- Drives a 40-tooth spur wheel at 40 to 1 from a small motor in a walking toy.
- Datum: the motor's front face, on its axis.
- Motor shaft: 2 mm, knurled, ending at 17. A mounting plate covers the first 2.5.
- Wheel: module 0.5, 20° pressure angle, face 1.4 mm, teeth thinned by 0.07. Its axis crosses at 16.5, 12.5 mm below the motor axis.
- Up to 9,100 rpm; axial force 2.4 N at stall. Runs dry.
- A child fits it at home and must get its position right without measuring.
- 50,000 a year.

The wheel and the centre distance settle the thread: a single start with a lead of π × 0.5 = 1.57 mm, on a 5 mm pitch diameter and 6 mm outside. The groove is 0.07 mm wide of nominal for backlash. I mould it in PA6, split along the axis, with a slide at each end.

Position comes from a blind socket 10 mm deep. The worm goes on until the shaft's end meets the bottom, and then lies from 7 to 18. Tooth contact reaches 0.5 / tan 20° = 1.4 mm either side of the wheel's centre line; the worm runs 1.5 mm past it.

The bore is 1.95 mm, to bite on the knurl, with a 0.3 mm lead-in. Under the thread's root 0.9 mm of wall remains. A 0.5 mm recess in the front face leaves a 0.5 mm web at the socket's end.

The model, in build123d:

```python
"""Worm. Right-handed; z runs forward from its rear face, and the gear lies toward -y."""

from math import pi, radians, tan
from build123d import *

PLY = 2.5
MODULE = 0.5
PRESSURE_ANGLE = 20
THINNING = 0.07  # off each tooth and off the thread, for backlash
WORM_D, WORM_LENGTH, WORM_FRONT, WORM_RECESS = 6, 11, -1.5, 0.5
LEAD = pi * MODULE
MOTOR_SHAFT_OUT = 17  # reaches past the wheel's centre line, and the worm seats on its end
FRONT_BULKHEAD = 14
MOTOR_FACE = FRONT_BULKHEAD + PLY
WORM_REAR = MOTOR_FACE - WORM_FRONT - WORM_LENGTH  # from the motor's face
WORM_SOCKET = MOTOR_SHAFT_OUT - WORM_REAR
PRESS_BORE = 1.95  # on a knurl
LEAD_IN = 0.3
ON_END = (Align.CENTER, Align.CENTER, Align.MIN)

pitch_r = WORM_D / 2 - MODULE
half_gap = lambda r: (LEAD / 2 + THINNING) / 2 + (r - pitch_r) * tan(radians(PRESSURE_ANGLE))
root_r, clear_r = pitch_r - 1.25 * MODULE, WORM_D / 2 + 0.1
start = (WORM_LENGTH + WORM_FRONT - 0.75 * LEAD) % LEAD - 2 * LEAD
with BuildPart() as groove:
    with BuildLine():
        Helix(LEAD, LEAD, pitch_r)
    with BuildSketch(Plane.XZ):
        Polygon((root_r, -half_gap(root_r)), (clear_r, -half_gap(clear_r)), (clear_r, half_gap(clear_r)), (root_r, half_gap(root_r)), align=None)
    sweep(is_frenet=True)
with BuildPart() as worm:
    Cylinder(WORM_D / 2, WORM_LENGTH, rotation=(0, 0, 45), align=ON_END)
    for turn in range(int(WORM_LENGTH / LEAD) + 3):
        with Locations((0, 0, start + turn * LEAD)):
            add(groove.part, mode=Mode.SUBTRACT)
    Cylinder(PRESS_BORE / 2, WORM_SOCKET, align=ON_END, mode=Mode.SUBTRACT)
    Cone(PRESS_BORE / 2 + LEAD_IN, PRESS_BORE / 2, LEAD_IN, align=ON_END, mode=Mode.SUBTRACT)
    with Locations((0, 0, WORM_LENGTH - WORM_RECESS)):
        Cylinder(PRESS_BORE / 2, WORM_RECESS, align=ON_END, mode=Mode.SUBTRACT)

result = worm.part
```
